The lift handle of a rotary evaporator is an 8 mm steel lever between two shells; design the left shell, 3,000 a year, for bare or gloved hands wet with water, ethanol or acetone. The shells meet in the lever's middle plane, and all fixings go in from the right. Measured forward from the column and up or down from the latch's height, the lever has 6.3 mm holes at 12, 82 and 148 mm, at +4, -15 and -31 mm, and leaves the column 28 mm high, from -14 to +14, then narrows and slopes down to its end 159 mm out, from -22 to -46; it swings 10 degrees each way about an upright pin 14 mm behind the column's front, which the shell must not touch. The hand presses down with up to 56 N about 140 mm out, and sideways with up to 17 N.

The shell is a hollow, rounded shape with pegs and bosses, so it is injection-moulded. PP-GF30 is stiff enough and is not attacked by water, ethanol or acetone.

It is 14 mm deep, half of a 28 mm wide handle, with 2 mm walls and well-rounded outer edges for the hand. It starts 3 mm in front of the column: at 10 degrees its corner comes at most 2.7 mm nearer.

Three bosses bear on the lever's flank, and from each a 5.8 mm peg passes into the lever's hole. The pegs carry the hand's push, so the screws only clamp. One peg alone would see 56 / 22 mm² = 2.5 MPa. They end 0.4 mm short of the lever's far side, so the other shell also clamps on steel.

Each peg is cored for a 2.9 mm tapping screw. The core stops 1.4 mm under the outside, which stays closed. An opening 28.4 mm high lets the lever in.

The part in CadQuery (millimetres):

```python
"""Left grip. Its bosses bear on the lever. The screws go in from the right.
Drawn flat: X is 0 at the column's front and negative forward of it, Y is the height, with the latch at 154,
and Z runs to the right from the lever's middle plane."""

from math import radians, tan
import cadquery as cq

UP = (0, 0, 1)
DOWN = (0, 0, -1)
LEVER_T = 8
KNUCKLE_Z = (140, 168)
LATCH_Z = 154
WINDOW_PLAY = 0.2
GRIP_W, GRIP_WALL = 28, 2
GRIP_OUTLINE = [(-3, 180), (-17, 175), (-52, 174), (-62, 162), (-166, 137), (-162, 93), (-48, 132), (-3, 129)]
GRIP_SCREWS = [(-148, 123), (-82, 139), (-12, 158)]


def post(at, along, d, length, draft):
    """A round feature that narrows by its draft."""
    end = d / 2 - length * tan(radians(draft))
    return cq.Workplane(obj=cq.Solid.makeCone(d / 2, end, length, cq.Vector(*at), cq.Vector(*along)))


WINDOW_H = KNUCKLE_Z[1] - KNUCKLE_Z[0] + 2 * WINDOW_PLAY


def grip_form(inset):
    outline = cq.Wire.makePolygon([cq.Vector(x, y, 0) for x, y in GRIP_OUTLINE], close=True)
    if inset:
        outline = outline.offset2D(-inset, "intersection")[0]
    return (
        cq.Workplane("XY")
        .placeSketch(cq.Sketch().face(outline).vertices().fillet(5.5 - inset))
        .extrude(GRIP_W / 2 - inset, taper=1.5)
        .faces(">Z")
        .edges()
        .fillet(4.5 - inset)
        .mirror("XY")
    )


room = grip_form(GRIP_WALL)
for p in GRIP_SCREWS:
    room = room.cut(post((*p, -LEVER_T / 2), DOWN, 8, GRIP_W, -1))

window = (
    cq.Workplane("XY", origin=(GRIP_OUTLINE[0][0], LATCH_Z, 0))
    .rect(12, WINDOW_H)
    .extrude(LEVER_T / 2 + 0.1, taper=1)
    .mirror("XY", (0, 0, 0))
)

grip = grip_form(0).cut(room).cut(window)
for p in GRIP_SCREWS:
    grip = grip.union(post((*p, -LEVER_T / 2), UP, 5.8, LEVER_T - 0.4, 0.5))  # locates in the lever
    grip = grip.cut(post((*p, -(GRIP_W / 2 - 1.4)), UP, 2.15, GRIP_W, -0.6))

result = grip
```
